- Closes the grease room of an elbow gear from below, on a robot's forearm. 600 a year.
- Datum: the lower face of the gear's fixed toothed ring, Ø50 outside. The cover must seat on this face and nowhere else.
- Six M3 screws on Ø44 pass through cover and ring into the housing above, and clamp all three. They are sealed under their heads, as their holes lie inside the O-ring.
- An O-ring, 50 x 1, lies round the toothed ring and is pressed up by the cover, into a groove in the housing whose floor is 0.8 mm above the datum.
- Outside that groove, from Ø52.8 to Ø58, the housing ends 0.15 mm above the datum.
- The gear's cam, Ø34, spins 0.3 mm above the datum. The thin toothed cup round it, Ø35.3, ends level with the datum and moves against the cover.
- The forearm has a Ø58.5 recess whose floor is 0.5 mm above the datum; its mouth is 2 mm below the datum.
- Nothing may stand out below the mouth, as the forearm passes close over the robot's base.

With 2 mm between the gear ring and the forearm's underside, the cover is a 2 mm disc. An M3 countersunk head is 1.9 mm deep, so it just sinks in flush. Steel stands the screws' clamping at that thickness and stays flat over the O-ring between them, 22 mm apart.

The disc is 58.2 mm across, 0.15 mm a side inside the recess, and reaches well past the O-ring. Its rim stays 0.5 mm clear of the recess's floor and 0.15 mm clear of the housing's end, so the gear ring alone sets its height.

Inside Ø37 the disc is turned down to 1 mm. That leaves 1.3 mm under the spinning cam for grease, and keeps the disc 1 mm off the toothed cup's rim. Free-cutting steel suits a piece that is nearly all turning, followed by six countersunk holes. It is blackened, which adds no thickness to the seat.

The model, in CadQuery:

```python
"""Gear cover. Keeps the grease in, under the circular spline's screws. Origin on its underside; the datum, the toothed ring's lower face, is at z = 2."""

import cadquery as cq

CLEAR = {2.5: 2.9, 3: 3.4, 4: 4.5, 5: 5.5, 8: 9}  # ISO 273 medium
SUNK = 2.24  # ISO 10642 head, times the thread

SPLINE_SCREWS = (44, 6)  # bolt circle diameter, count
GEAR_ROOM = 38
GEAR_COVER_D = 58.2
GEAR_COVER_T = 2

d, t = GEAR_COVER_D, GEAR_COVER_T
room = GEAR_ROOM - 1
chamfer = 0.3
screw_circle, screw_count = SPLINE_SCREWS

cover = (
    cq.Workplane("XZ")
    .polyline(
        [
            (0, 0),
            (d / 2 - chamfer, 0),
            (d / 2, chamfer),
            (d / 2, t),
            (room / 2, t),
            (room / 2, t / 2),
            (0, t / 2),
        ]
    )
    .close()
    .revolve(360, (0, 0, 0), (0, 1, 0))
)

# screws, sunk into the underside
cover = (
    cover.faces("<Z")
    .workplane(origin=(0, 0, 0))
    .polarArray(screw_circle / 2, 0, 360, screw_count)
    .cskHole(CLEAR[3], SUNK * 3, 90)
)

result = cover
```
